Two belts run to the wrist of our robot arm, one on each side. One pulley design has to suit both shafts, at 800 pieces a year.

The datum is the face that the pulley is clamped against. On one shaft this is a collar 20 mm across. On the other it is the inner ring of a small ball bearing, 10.5 mm across; the bearing's outer ring and housing lie level with it and don't turn with the shaft.

Both shafts are 8 mm in diameter and end at 7.2 mm, with an M3 thread in the end. The key is 2 mm wide, reaches from 1.2 to 7.2 mm and stands 0.8 mm proud. The end washer is 10 × 0.8 mm, and the button head 1.65 mm high.

An HTD 3M belt, 6 mm wide, runs from 2.5 to 8.5 mm on 24 teeth. It needs guiding on the outer side only. A cover lies at 12 mm. Peak torque is 0.76 N m, speed 6,000 rpm.

The bearing decides the inner end. A flat-faced pulley would rub on the outer ring and its housing, so a boss 1 mm long holds the toothed part clear. At 9.8 mm across, the boss touches the inner ring only. The keyway reaches 5 mm from the axis, just beyond the boss's 4.9 mm radius, so it runs out cleanly through the side and leaves no thin skin.

The outer end has to stay under the cover. Washer and screw head take 2.45 mm, and sink into a recess 11 mm across and 2.5 mm deep. The pulley ends at 10 mm, 2 mm short of the cover. Its clamped length is 7.5 mm, so the washer clears the shaft's end by 0.3 mm.

The teeth are 8 mm long, with a 1 mm flange, 26 mm across, on the outside.

The key's load is 0.76 / 0.004 = 190 N on 4.8 mm², or 40 MPa, which suits 6061-T6. The pulley is turned and its grooves are milled.

The model, in CadQuery:

```python
"""Wrist pulley. z = 0 is the inner end of the teeth; the face that is clamped against the shaft's collar or bearing lies at z = -1."""

import math
import cadquery as cq

LEAD = 0.3
shaft, boss, boss_d, grip, key = 8, 1, 9.8, 7.5, 2  # a keyed shaft end: its wheel is clamped over grip, between collar and end washer
pitch, pitch_line, groove_r, depth, tip_r, pulley_w, flange = 3, 0.38, 0.91, 1.28, 0.3, 9, 1  # HTD grooves, ISO 13050
GROOVE_FLARE = 7
END_WASHER = 10
KEY_DEPTH = 1
teeth = 24

r, bore = teeth * pitch / (2 * math.pi) - pitch_line, shaft / 2
rim, top = round(r + 2), pulley_w - flange
recess, floor = END_WASHER / 2 + 0.5, grip - boss


def groove_side():
    """One side of the groove that lies along +x: both ends of the flank, and the middle and the end of the tip arc."""
    flare = math.radians(GROOVE_FLARE)
    root = cq.Vector(r - depth + groove_r, 0)
    along = cq.Vector(math.cos(flare), math.sin(flare))
    square = cq.Vector(-math.sin(flare), math.cos(flare))
    foot = root + square * (groove_r + tip_r)
    tip = foot + along * (math.sqrt((r - tip_r) ** 2 - foot.dot(square) ** 2) - foot.dot(along))
    middle = tip + (tip.normalized() - square).normalized() * tip_r
    return [(v.x, v.y) for v in (root + square * groove_r, tip - square * tip_r, middle, tip.normalized() * r)]


wheel = (
    cq.Workplane("XZ")
    .polyline([
        (bore, -boss + LEAD), (bore + LEAD, -boss),
        (boss_d / 2, -boss), (boss_d / 2, 0),
        (r - LEAD, 0), (r, LEAD),
        (r, top), (rim, top), (rim, pulley_w),
        (recess, pulley_w), (recess, floor), (bore, floor),
    ])
    .close()
    .revolve(360, (0, 0, 0), (0, 1, 0))
)

upper = groove_side()
lower = [(x, -y) for x, y in upper]
beyond = (r + 1) / r
groove = (
    cq.Workplane("XY")
    .moveTo(*lower[3])
    .threePointArc(lower[2], lower[1])
    .lineTo(*lower[0])
    .threePointArc((r - depth, 0), upper[0])
    .lineTo(*upper[1])
    .threePointArc(upper[2], upper[3])
    .lineTo(upper[3][0] * beyond, upper[3][1] * beyond)
    .lineTo(lower[3][0] * beyond, lower[3][1] * beyond)
    .close()
    .extrude(top)
    .val()
)
grooves = cq.Workplane("XY").polarArray(0, 0, 360, teeth).eachpoint(lambda loc: groove.moved(loc))

reach = bore + KEY_DEPTH
keyway = (
    cq.Workplane("XY", origin=(0, 0, -boss))
    .center(reach / 2, 0)
    .rect(reach, key)
    .extrude(boss + pulley_w)
)

result = wheel.cut(grooves).cut(keyway)
```
